- Two of these hold down the fore edge of a boat's hatch lid, and let go when the lid is tilted. No catch to work by hand.
- Datum: the lower inner edge of the hatch frame that the hook catches. Aft and up are positive.
- The lid's flat underside is 3.1 mm above the edge. It has two M3 threads 14.4 mm aft of the edge, 10 mm apart.
- The lid tilts about a line 24 mm ahead of the edge and 18.1 mm above it. After 20 degrees it must lift straight off.
- Load: 110 N upward on each, when someone lifts the boat by the lid with its 20 kg of payload aboard.
- Salt water. 200 a year.

The tilting lid decides the angle. From the pivot, the frame's edge lies 24 mm back and 18.1 mm down, on a radius of 30 mm. The arc's tangent there is 53 degrees from level, so I bend the hook's lip to 53 degrees: it slides along the edge as the lid tilts, yet catches it when the lid is pulled straight up.

The lip is 14 mm long, of which 10.1 mm lies past the edge. Twenty degrees on a 30 mm radius is 10.5 mm, so the hook is just clear.

It is laser cut from 2.5 mm stainless 316, 20 mm wide, with one bend. The slope turns 110 N of lift into a further 146 N sideways. Together they bend the foot by 2.0 N m at the screw holes, where 13.2 mm of width remains. In 2 mm sheet that would be about 232 MPa, 16% above the yield of some 200; 2.5 mm brings the stress down to 148 MPa, 26% below it. The extra half millimetre lies on the side away from the frame's edge, so the hook catches and lets go just the same.

CAD program (build123d, mm):

```python
"""Lid hook. x runs aft and z up, from the corner where the foot's top and the lip's face would meet unrounded: 2.4 mm aft of the frame's edge and 3.1 mm above it."""

from math import radians, tan
from build123d import *

HOOK_W = 20
HOOK_T = 2.5
HOOK_FOOT = 17
HOOK_L = 14
HOOK_ANGLE = 53
HOOK_HOLES = [(12, -5), (12, 5)]
CLEARANCE = {3: 3.4, 4: 4.5, 6: 6.6}
DOWN = (Align.CENTER, Align.CENTER, Align.MAX)


def near(shapes, *points):
    """The vertex, edge or face nearest to each point."""
    return [min(shapes, key=lambda shape: shape.distance_to(point)) for point in points]


def drill(d, depth):
    """A hole down from each current location."""
    Cylinder(d / 2, depth, align=DOWN, mode=Mode.SUBTRACT)


with BuildPart() as hook:
    with BuildSketch(Plane.XZ) as section:
        tip, knee = Vector(-HOOK_L, 0).rotate(Axis.Z, HOOK_ANGLE), (HOOK_T * tan(radians(HOOK_ANGLE / 2)), -HOOK_T)
        Polygon((HOOK_FOOT, 0), (0, 0), tip, tip + Vector(0, -HOOK_T).rotate(Axis.Z, HOOK_ANGLE), knee, (HOOK_FOOT, -HOOK_T), align=None)
        fillet(near(section.vertices(), (0, 0)), 2 * HOOK_T)
        fillet(near(section.vertices(), knee), HOOK_T)
    extrude(amount=HOOK_W / 2, both=True)
    with Locations(*HOOK_HOLES):
        drill(CLEARANCE[3], HOOK_T)

result = hook.part
```
